One end of a double-acting piston in a 20 mm bore of hard anodised aluminium; 400 a year. Distances run outward from the piston's middle, heights from its axis.

- Yoke: legs 7.3 mm apart, ending at 27. Two 5 mm pins cross them on the axis, at 7 and 21, and alone must place this part.
- Seal: U-cup 20 × 14 × 4, lips outward.
- Rubber bumper 15 × 3 mm, 5.2 mm hole, its outer face at 60; it meets the cap's spigot there.
- The spigot has a 7.5 mm hole, 22 mm deep, with a lip seal for a 6 mm spear 2 mm inside. It should close over the last 17 mm of stroke.
- A 6 mm wide steel band slides overhead. Its underside drops from 9.5 to 5.2 between corners at 37 and 12, both rounded to 125 mm radius, so it is level again only beyond 47.7.
- Air to 8 bar, and to 16 bar in the closed cushion round the spear; side load 45 N.

It slides on a hard anodised bore and under a steel band, so acetal suits both. The round features are turned from rod, then the tongue and the band's ramp are milled.

The tongue is 7.2 mm thick. Its tip stays 0.2 mm short of the piston's middle and its shoulder 0.2 mm clear of the legs, so only the pins locate it. At 16 bar the air pushes with about 1.6 × (314 − 28) = 458 N. That is 229 N a pin. The side load adds 45 × (44 − 7) / 14 = 119 N across the outer one, so its 6.9 × 5 mm of acetal sees about 7.5 MPa.

A 19.7 mm land from 38 to 50 takes the side load, and the body behind it is 19 mm. The seal's groove follows, then a 17 mm collar and a 5.4 mm neck into which the bumper is stretched.

The spear ends at 81, so it stands 21 mm past the bumper. Less its 2 mm taper and the lip's 2 mm depth, it seals for 17 mm. The ramp follows the band 0.1 mm below it.

The model, in CadQuery:

```python
"""Piston half."""

import math
import cadquery as cq

STROKE = 180
BORE = 20
LEAD = 0.3
BARREL_L = 314
AXIS_Z = 32
INNER_BOW = (12, 37, 125, -4.3)  # near, far, radius, lift: its corners from the piston's middle, their radius, and how far it leaves the band's level
INNER_Z = AXIS_Z + 9.5
BAND_PLAY = 0.1  # under the band on its ramp
SPIGOT_L = 7
PISTON_HALF = BARREL_L / 2 - SPIGOT_L - STROKE / 2  # to a bumper's face
PISTON_D, LAND_D, LAND_FROM = 19, 19.7, 38
CUP_ROOT_D = 14
CUP_FROM = 50
CUP_GROOVE_W = 4.5
COLLAR_D = 17
SPEAR_D, SPEAR_NECK_D, SPEAR_END, SPEAR_TAPER, SPEAR_TIP_D = 6, 5.4, 81, 2, 4.8  # shuts the cushion over the last 17 of the stroke
BUMPER_T = 3
TONGUE_T, TONGUE_SHORT = 7.2, 0.2  # tips and shoulders stay clear, so the pins alone place each half
PIN_X = (7, 21)
PIN_SLIP = 5.03
YOKE_L = 54


def bow(start, end, middle, level, b):
    """Corners of a band's line, which leaves its level round the piston's middle."""
    near, far, radius, lift = b
    return [(start, level), (middle - far, level), (middle - near, level + lift),
            (middle + near, level + lift), (middle + far, level), (end, level)]


def piston_ramp():
    """The line that the inner band slides on, from the tongue out to the cup seal."""
    return bow(0, CUP_FROM + 2, 0, INNER_Z - AXIS_Z - BAND_PLAY, INNER_BOW)[2:]


body, land, root, collar, neck, spear = (d / 2 for d in (PISTON_D, LAND_D, CUP_ROOT_D, COLLAR_D, SPEAR_NECK_D, SPEAR_D))
cup_to, face = CUP_FROM + CUP_GROOVE_W, PISTON_HALF - BUMPER_T
half = (
    cq.Workplane("XZ")
    .polyline([(TONGUE_SHORT, 0), (TONGUE_SHORT, body), (LAND_FROM - 1, body), (LAND_FROM, land), (CUP_FROM, land), (CUP_FROM, root), (cup_to, root),
               (cup_to, collar), (face - 0.5, collar), (face, collar - 0.5), (face, neck), (PISTON_HALF, neck), (PISTON_HALF, spear),
               (SPEAR_END - SPEAR_TAPER, spear), (SPEAR_END, SPEAR_TIP_D / 2), (SPEAR_END, 0)])
    .close()
    .revolve(360, (0, 0, 0), (1, 0, 0))
)

start, foot, top, end = piston_ramp()
slope = math.atan2(top[1] - foot[1], top[0] - foot[0])
trim = INNER_BOW[2] * math.tan(slope / 2)  # from a corner to the ends of its arc
dx, dz = trim * math.cos(slope), trim * math.sin(slope)
above_ramp = (
    cq.Workplane("XZ")
    .moveTo(*start)
    .lineTo(foot[0] - trim, foot[1])
    .tangentArcPoint((foot[0] + dx, foot[1] + dz), relative=False)
    .lineTo(top[0] - dx, top[1] - dz)
    .tangentArcPoint((top[0] + trim, top[1]), relative=False)
    .lineTo(*end)
    .lineTo(end[0], BORE)
    .lineTo(start[0], BORE)
    .close()
    .extrude(BORE, both=True)
)
half = half.cut(above_ramp)

for s in (-1, 1):  # leaves the tongue, which lies between the yoke's legs
    cheek = cq.Workplane("XY").box(YOKE_L + 2 * TONGUE_SHORT, BORE, BORE)
    half = half.cut(cheek.translate((0, s * (TONGUE_T + BORE) / 2, 0)))

half = (
    half.copyWorkplane(cq.Workplane("ZX", origin=(0, TONGUE_T / 2, 0)))
    .pushPoints([(0, x) for x in PIN_X])
    .cskHole(PIN_SLIP, PIN_SLIP + 2 * LEAD, 90)
)

result = half
```
